- Where a robot's cables leave the turntable upward, this part keeps them off the cast edge.
- The cables are a loose, greased bundle about 28 across. They come up through a fixed pipe with a bore of 73.
- The turntable turns 178° each way about that pipe, and the bundle rubs and twists in the opening.
- Seat: a bore of 72 in the turntable, 11 long. Below it is a room 90 across; the pipe's end stands 5 under the seat's lower edge and must not be touched.
- It is fitted from below, before the turntable is lowered over the pipe, and must not drop out if it works loose.
- 5 to 40 °C; 600 a year.

Cables that rub call for a smooth, slippery edge, so I turn this from acetal tube. The barrel is 72.4 across and is pressed into the 72 bore from below. It is 14 long, so it stands 3 above the casting and covers the upper edge as well.

The press fit has to last down to 5 °C: from 20 °C the acetal shrinks about 0.11 mm more than the iron round it, so a barrel only 0.09 over its bore would come loose. The 0.4 chosen here leaves 0.29 at 5 °C, and at 40 °C squeezes the acetal by less than 1%.

A flange of 84 by 3 stops it against the shoulder under the seat and leaves 2 mm to the fixed pipe. The press fit alone is not enough, since squeezed acetal loses half its grip or more over the years: a loose guide would drop those 2 mm and rub on the pipe's end, which must not be touched. So the barrel has a bead, 73.2 across and 2 wide, that snaps into a groove in the seat. I ask the turntable's designer for that groove: 73.6 across and 2.5 wide, from 5.75 to 8.25 above the shoulder. Without it, only the press fit keeps the guide off the pipe.

Going in, the bead is squeezed by 1.7%, which acetal bears. Its lower side is square and stands out 0.4, more than the 0.25 by which a relaxed barrel can shrink under its bore between 40 and 5 °C. A loose guide then drops 0.25 and stays 1.75 clear of the pipe.

The bore of 62 is narrower than the pipe's 73, so the bundle is held away from the gap between the turning and the fixed part, and still has room to twist. Both ends of the bore are rounded with a radius of 3, since a chamfer would leave corners where the cables bend and rub.

The part in build123d (millimetres):

```python
"""Harness guide."""

import math
from types import SimpleNamespace as Sizes
from build123d import *

LEAD_IN = 0.8
HOLE_BREAK = 0.5
RIM_RUN = 2
RING_LEAD, RING_LEAD_ANGLE = 4, 20  # the cone that squeezes an O-ring into its bore
GUIDE_SEAT = 72
TURRET_TOP = 362
GUIDE_Z = 351


def polar(radius, angle, centre=(0, 0)):
    return centre[0] + radius * math.cos(math.radians(angle)), centre[1] + radius * math.sin(math.radians(angle))


def ring(diameter, count, start=0.0, centre=(0, 0)):
    """The places of a bolt circle."""
    return [polar(diameter / 2, start + 360 * k / count, centre) for k in range(count)]


def closed(arcs):
    """The face inside a chain of corners (one point) and arcs (three points), joined by lines."""
    edges = []
    for arc, following in zip(arcs, arcs[1:] + arcs[:1]):
        if len(arc) == 3:
            edges.append(Edge.make_three_point_arc(*arc))
        if (following[0] - arc[-1]).length > 1e-6:
            edges.append(Edge.make_line(arc[-1], following[0]))
    face = Face(Wire(edges))
    return face if face.normal_at().Z > 0 else -face


def rounded(*corners):
    """A polygon through corners (x, y) or (x, y, radius)."""
    points, arcs = [Vector(*c[:2]) for c in corners], []
    for k, (corner, p) in enumerate(zip(corners, points)):
        if len(corner) < 3:
            arcs.append([p])
            continue
        back, on = (points[k - 1] - p).normalized(), (points[(k + 1) % len(points)] - p).normalized()
        half = math.acos(back.dot(on)) / 2
        run, rise = corner[2] / math.tan(half), corner[2] / math.sin(half) - corner[2]
        arcs.append([p + back * run, p + (back + on).normalized() * rise, p + on * run])
    return closed(arcs)


def oblong(x0, x1, y0, y1, radius=None):
    return rounded(*[(x, y, radius) if radius else (x, y) for x, y in ((x0, y0), (x1, y0), (x1, y1), (x0, y1))])


def spun(*corners, on=Plane.XY):
    """A body of revolution from corners (radius, height) or (radius, height, edge radius)."""
    return Solid.revolve(Plane.XZ * rounded(*corners), 360, Axis.Z).moved(on.location)


def prism(face, z0, z1, on=Plane.XY):
    return Solid.extrude(face, (0, 0, z1 - z0)).moved(on.location * Pos(0, 0, z0))


def lead_of(cut):
    """How wide and how deep the lead-in of a bore is."""
    if cut.lead == "ring":
        return RING_LEAD * math.tan(math.radians(RING_LEAD_ANGLE)), RING_LEAD
    return (LEAD_IN, LEAD_IN) if cut.lead is True else (cut.lead, cut.lead)


def outline_of(faces, plane, z):
    """The largest face that looks at the spindle from this height."""
    return max((f for f in faces if f.geom_type == GeomType.PLANE and f.normal_at().dot(plane.z_dir) > 0.999
                and abs(plane.to_local_coords(f.center()).Z - z) < 0.01), key=lambda f: f.area)


def removed(cut):
    """The solids that a feature takes away."""
    if cut.kind == "flat":
        return [prism(oblong(*cut.box, 10), cut.floor, cut.top)]
    r = cut.d / 2
    if cut.kind == "rim":
        over = (3 * cut.top - cut.floor) / 2
        return [Pos(*place) * spun((r - RIM_RUN / 2, over), (r + RIM_RUN, cut.floor), (r + RIM_RUN, over)) for place in cut.places]
    if cut.kind == "mouth":
        return [Pos(*place) * spun((0, cut.floor - 1), (r - 1, cut.floor - 1), (r + LEAD_IN + 1, cut.top + 1), (0, cut.top + 1)) for place in cut.places]
    if cut.kind == "slope":
        count, foot = len(cut.drops), [cut.top + drop - HOLE_BREAK for drop in cut.drops]
        loops = [(r - 1, [cut.floor - 2] * count), (r - 1, [z - 1 for z in foot]), (r + 2, [z + 2 for z in foot]), (r + 2, [cut.top + 2] * count)]
        splines = [Edge.make_spline([(*at, z) for at, z in zip(ring(2 * radius, count), heights)], periodic=True, parameters=list(range(count + 1)))
                   for radius, heights in loops]
        return [Solid.make_loft([Wire([spline]) for spline in splines], ruled=True)]
    if cut.kind == "back_face":
        return [spun((r, cut.floor), (cut.outside / 2, cut.floor), (cut.outside / 2, cut.top), (r, cut.top))]
    if cut.kind == "spigot":
        return [spun((r, cut.floor), (cut.outside / 2, cut.floor), (cut.outside / 2, cut.top), (r - cut.chamfer, cut.top), (r, cut.top - cut.chamfer))]
    wall, point = [(r, cut.floor), (r, cut.top)], 0
    if cut.kind != "facing" and cut.lead:
        wide, deep = lead_of(cut)
        wall = [(r, cut.floor), (r, cut.top - deep), (r + wide, cut.top)]
    if cut.kind == "holes":
        point = math.tan(math.radians(90 - cut.point / 2))
        if cut.ream:  # the drill goes a little deeper than the reamer
            wall = [(r - 0.15, cut.floor - 0.6), (r - 0.15, cut.floor), *wall]
        if cut.thread:
            wall = [(r, cut.floor), (r, cut.top - cut.depth), (cut.thread / 2, cut.top - cut.depth), *[(x - r + cut.thread / 2, z) for x, z in wall[1:]]]
    tool = spun((0, wall[0][1] - point * wall[0][0]), *wall, (0, cut.top))
    return [Pos(*place) * tool for place in cut.places]


def machine(setups):
    """Cuts the features of these set-ups from the part that is being built."""
    for plane, cuts in setups.values():
        for cut in cuts:
            if cut.kind == "outline":
                chamfer([e for wire in outline_of(faces(), plane, cut.top).wires() if len(wire.edges()) > 1 for e in wire.edges()], cut.top - cut.floor)
            else:
                add([plane.location * solid for solid in removed(cut)], mode=Mode.SUBTRACT, clean=False)


def stepped(start, steps, way, edge):
    """The profile (radius, z) of steps (diameter, end), with every outer corner chamfered; way is -1 in a bore."""
    points, radii = [], [d / 2 for d, _ in steps]
    for k, (r, z0, z1) in enumerate(zip(radii, [start] + [z for _, z in steps], [z for _, z in steps])):
        first, last = (min(edge, way * (r - radii[j]) / 2) if 0 <= j < len(steps) else edge for j in (k - 1, k + 1))
        points += [(r - way * first, z0), (r, z0 + first)] if first > 0 else [(r, z0)]
        points += [(r, z1 - last), (r - way * last, z1)] if last > 0 else [(r, z1)]
    return points


def turned(start, outside, inside=(), edge=LEAD_IN, **more):
    return Sizes(start=start, end=outside[-1][1], steps=outside, bores=inside, outside=stepped(start, outside, 1, edge),
                 inside=stepped(start, inside, -1, edge), **more)


def section(piece):
    """Half the section of a turned piece."""
    return Plane.XZ * rounded(*piece.outside, *(piece.inside[::-1] or [(0, piece.end), (0, piece.start)]))


GUIDE_LENGTH = TURRET_TOP - GUIDE_Z + 3  # it keeps the harness off the cast edge, and its bead in the seat's groove keeps it in
GUIDE_BARREL = GUIDE_SEAT + 0.4  # still tight at 5 degrees, when the acetal has shrunk
BEAD_D, BEAD_Z = 73.2, (6, 8)  # it snaps into a groove in the seat, 73.6 across and 2.5 wide
BORE_ROUND = 3  # at both ends, where the cables bend and rub
HARNESS_GUIDE = turned(-3, [(84, 0), (GUIDE_BARREL, BEAD_Z[0]), (BEAD_D, BEAD_Z[1]), (GUIDE_BARREL, GUIDE_LENGTH)], [(62, GUIDE_LENGTH)])
HARNESS_GUIDE.outside[6:8] = [(BEAD_D / 2, BEAD_Z[0])]  # the bead's lower side is square, so that it holds
HARNESS_GUIDE.inside = [(62 / 2, z, BORE_ROUND) for z in (HARNESS_GUIDE.start, HARNESS_GUIDE.end)]
piece = HARNESS_GUIDE
setups = None
fillets = ()

with BuildPart() as part:
    revolve(section(piece), Axis.Z)
    for z, radius in fillets:
        fillet(part.edges().filter_by(GeomType.CIRCLE).filter_by_position(Axis.Z, z - 0.1, z + 0.1).sort_by(SortBy.RADIUS)[0], radius)
    machine(setups or {})

result = part.part
```
